The front end of a hollow push rod needs a piece that closes it and carries the load. Heights run forward from the rod's front face.

- Rod: stainless tube, Ø10.95, with a female thread 9 × 0.5, 10 mm deep.
- Behind the face, the tip of a turning screw comes as near as 11.1 mm when the rod is home.
- Load: takes an M6 stud, 16 mm long, and seats at most 6 mm ahead of the rod's face.
- The rod must be held against turning while the load is screwed on.
- At assembly the piece passes through an 11 mm bush.
- 315 N push or pull; splash water and dust outside.
- 1,000 a year.

This is a small threaded part that stands in the wet, so it is turned from stainless 303, which cuts well. The spanner flats are milled.

The middle has the rod's own 10.95 mm diameter and passes the bush. It is 5 mm long, with two flats 9 mm across, enough for a thin spanner.

The rear plug reaches 8.5 mm into the rod and stays 2.6 mm from the screw's tip. It has 7 mm of thread, fourteen turns. The 1.5 mm relief at its root lets the shoulder seat fully on the rod; thread lock seals the joint.

The M6 stud is 16 mm long with a 4.7 mm relief at its foot, so the load also seats on the shoulder. That relief is the weakest section: 315 N on 17.3 mm² is 18 MPa.

The model, in FreeCAD:

```python
"""Rod end. The origin is the face that bears on the rod."""

import FreeCAD as App
import Part
from FreeCAD import Vector

EDGE = 0.3  # broken edges
LEAD_IN = 0.5
M6 = (6, 1)
END_THREAD = (9, 0.5)
ROD_SIZE = 11
ROD_D = ROD_SIZE - 0.05
FLATS = 9
FLATS_L = 5
STUD_L, STUD_RELIEF_D, STUD_RELIEF_L = 16, 4.7, 2.5  # M6 x 16
PLUG_L = 8.5
PLUG_RELIEF_D = 8.2
PLUG_RELIEF_L = 1.5


def half_section(points):
    """A section through the z axis, from (diameter, height) points."""
    corners = [Vector(d / 2, 0, z) for d, z in points]
    return Part.Face(Part.makePolygon(corners + corners[:1]))


top, relief, cone = FLATS_L + STUD_L, FLATS_L + STUD_RELIEF_L, (M6[0] - STUD_RELIEF_D) / 2
section = half_section([
    (0, -PLUG_L),
    (END_THREAD[0] - 2 * LEAD_IN, -PLUG_L),
    (END_THREAD[0], -PLUG_L + LEAD_IN),
    (END_THREAD[0], -PLUG_RELIEF_L),
    (PLUG_RELIEF_D, -PLUG_RELIEF_L),
    (PLUG_RELIEF_D, 0),
    (ROD_D, 0),
    (ROD_D, FLATS_L - EDGE),
    (ROD_D - 2 * EDGE, FLATS_L),
    (STUD_RELIEF_D, FLATS_L),
    (STUD_RELIEF_D, relief - cone),
    (M6[0], relief),
    (M6[0], top - cone),
    (M6[0] - 2 * cone, top),
    (0, top),
])
end = section.revolve(Vector(0, 0, 0), Vector(0, 0, 1), 360)
for x in (-FLATS / 2 - ROD_D, FLATS / 2):
    end = end.cut(Part.makeBox(ROD_D, ROD_D, FLATS_L, Vector(x, -ROD_D / 2, 0)))

result = end
Part.show(result)
```
